A trailer's loading ramp travels upright, secured by a chain from the trailer's side. The ramp needs a fixed point onto which the driver hangs the last link by hand.

Interfaces, from the flat side face of the ramp:
- The chain hangs in a plane 83.5 mm outside that face.
- Links are of 10 mm wire, 24 mm wide inside.
- A 6 mm quick-release pin on a lanyard must keep the link from coming off on the road.

The pull runs parallel to the ramp's side. Hard acceleration gives about 5 kN.

The side face is the ramp's outer rib, of 5 mm weldable steel. The point must work with gloves on, in frost and dirt, on the left and the right.

Required: 400 a year.

The pull acts 83.5 mm outside the weld, so the hook is a short cantilever. I cut it from 20 mm S355 plate. Its foot is 105 mm long on the ramp, and the body narrows to about 48 mm where the slot begins, 45 mm out. There the stress is 5,000 x 38.5 / (48 x 20² / 6) = 60 MPa.

The end turns into a prong 14 mm wide, centred on the chain's plane. At 14 x 20 mm it passes a 24 mm link easily, even with gloves and dirt. It is 50 mm long, and its tip is rounded.

A 6.2 mm hole goes through the prong 25 mm from where the link's wire lies. The pin blocks the way off and still leaves the link 17 mm of play. This hole runs in the plane of the plate, so it is drilled after laser cutting. The flat part turns over for the other side.

The model, in CadQuery:

```python
"""Chain hook."""

import cadquery as cq

FLANGE = 20
RAMP_Y = 1070
RAMP_W = 740
CHAIN_Y = 1523.5
CHAIN_WIRE = 10
REACH, PRONG_W = CHAIN_Y - RAMP_Y - RAMP_W / 2, 14
LOCK_PIN_X = 25
LOCK_PIN_HOLE = 6.2


def hook_blank():
    root, tip, inner, outer = -CHAIN_WIRE / 2, LOCK_PIN_X + 20, REACH - PRONG_W / 2, REACH + PRONG_W / 2
    return (
        cq.Workplane("XY")
        .polyline([(root - 60, 0), (40, 0), (root, 45), (root, inner), (tip, inner), (tip, outer), (root - 35, outer)])
        .close()
        .extrude(FLANGE / 2, both=True)
        .edges("|Z").edges(">Y").edges("<X").fillet(20)
        .edges("|Z and >X").fillet(5)
    )


lock_pin_hole = (
    cq.Workplane("XZ", origin=(LOCK_PIN_X, REACH, 0))
    .circle(LOCK_PIN_HOLE / 2)
    .extrude(PRONG_W / 2 + 1, both=True)
)

result = hook_blank().cut(lock_pin_hole)
```
